Behind each outer channel of a lift truck's mast stands a box post with a hydraulic ram inside; this is the post's outer side. Take distances from the post's rear face and heights from the floor. The channel's flange lies at 218, the ram seat starts at height 160 and the post cap's underside is at 4,027. M16 mast bolts pass at 63 and 178, at heights 200 and 305. The ram, 70 in diameter, stands at 165; its steady has a tab 50 × 12.7 there, from height 3,400 up. A height encoder needs M6 threads at 53 and 203, height 3,720, and its lead with plug comes out near (93, 3,520). On the left post an outrigger's foot, 80 wide and 108 high, is welded to the web's outside, centred at (53, 3,437). Fitters must reach into the post at three levels between 1,200 and 3,350. The load bends the mast sideways with 22.8 kN m, shared by two posts. Yearly need: 120.

A closed box resists twist far better than the open channel alone, so the web runs the full height from ram seat to cap, and its front edge meets the channel's flange. It is S355 plate, 4.76 thick, 218 wide and 3,867 long, laser-cut with every opening in one pass.

Three windows, 150 × 330 with 12 radii, are centred at heights 1,405, 2,235 and 3,140. They let a hand in and save 5.5 kg a web. A strip 40 wide remains behind each and 28 in front, and plain plate lies between them, so the box stays closed over most of its height.

A slot 0.4 larger than the steady's tab locates the steady for welding. A rounded way of 56 × 100 passes the encoder's lead and plug. Centred on the lead at 3,520, its lower rear corner would lie under the outrigger's foot on the left post, 27 wide and 21 high, and the foot couldn't be welded there. So the way is centred 30 higher, at 3,550: it starts at 3,500 and leaves 9 of plate above the foot for the weld, and the lead still passes, 20 above the way's lower edge. Four 17.5 holes clear the mast bolts, and two M6 threads take the encoder. The web is flat and symmetrical through its thickness, so one part serves both posts.

The part in CadQuery (millimetres):

```python
"""Post web. y runs forward, with the post's rear face at y = 1557; z is the height above the floor."""

import cadquery as cq

SIDES = (1, -1)
T5 = 4.76
T13 = 12.7
T38 = 38.1
CLEAR = {3: 3.2, 5: 5.5, 6: 6.6, 8: 9, 10: 11, 12: 13.5, 14: 15.5, 16: 17.5, 20: 22}
HEIGHT_ENCODER = (130, 130, 72, 1685, 3720, 0)
MAST_Y = 1557
MAST_TOP = 4065
CHANNEL_W = 160
OUTER_Y = 1855
BOX_END = OUTER_Y - CHANNEL_W / 2
BOX_FOOT = 160
BOX_TOP = MAST_TOP - T38
SEAT_BOLTS = [(y, z) for y in (1620, 1735) for z in (200, 305)]
WINDOWS, WINDOW, WINDOW_Y = (1405, 2235, 3140), (150, 330), 1672
LEAD_OUT = 3550  # the way's lower edge stays 9 above the outrigger's foot on the left post
RAM_Y = 1722
STEADY_Z = 3400
STEADY_TAB = 50


def feet_of(unit):
    """The two screws of a boxed unit."""
    return [(unit[3] + s * (unit[0] / 2 + 10), unit[4]) for s in SIDES]


ways = [(1650, LEAD_OUT, 56, 100, 27)]
spots = [(CLEAR[16], SEAT_BOLTS), (6, feet_of(HEIGHT_ENCODER))]

web = (
    cq.Workplane("YZ")
    .moveTo(MAST_Y, BOX_FOOT)
    .rect(BOX_END - MAST_Y, BOX_TOP - BOX_FOOT, centered=False)
    .extrude(T5)
)
for y, z, width, height, radius in [*((WINDOW_Y, z, *WINDOW, 12) for z in WINDOWS), *ways]:
    web = web.cut(
        cq.Workplane("YZ").moveTo(y, z).rect(width, height).extrude(T5).edges("|X").fillet(radius)
    )
web = web.cut(
    cq.Workplane("YZ")
    .moveTo(RAM_Y, STEADY_Z + T13 / 2)
    .rect(STEADY_TAB + 0.4, T13 + 0.4)
    .extrude(T5)
)
for d, places in spots:
    web = web.cut(cq.Workplane("YZ").pushPoints(places).circle(d / 2).extrude(T5))

result = web
```
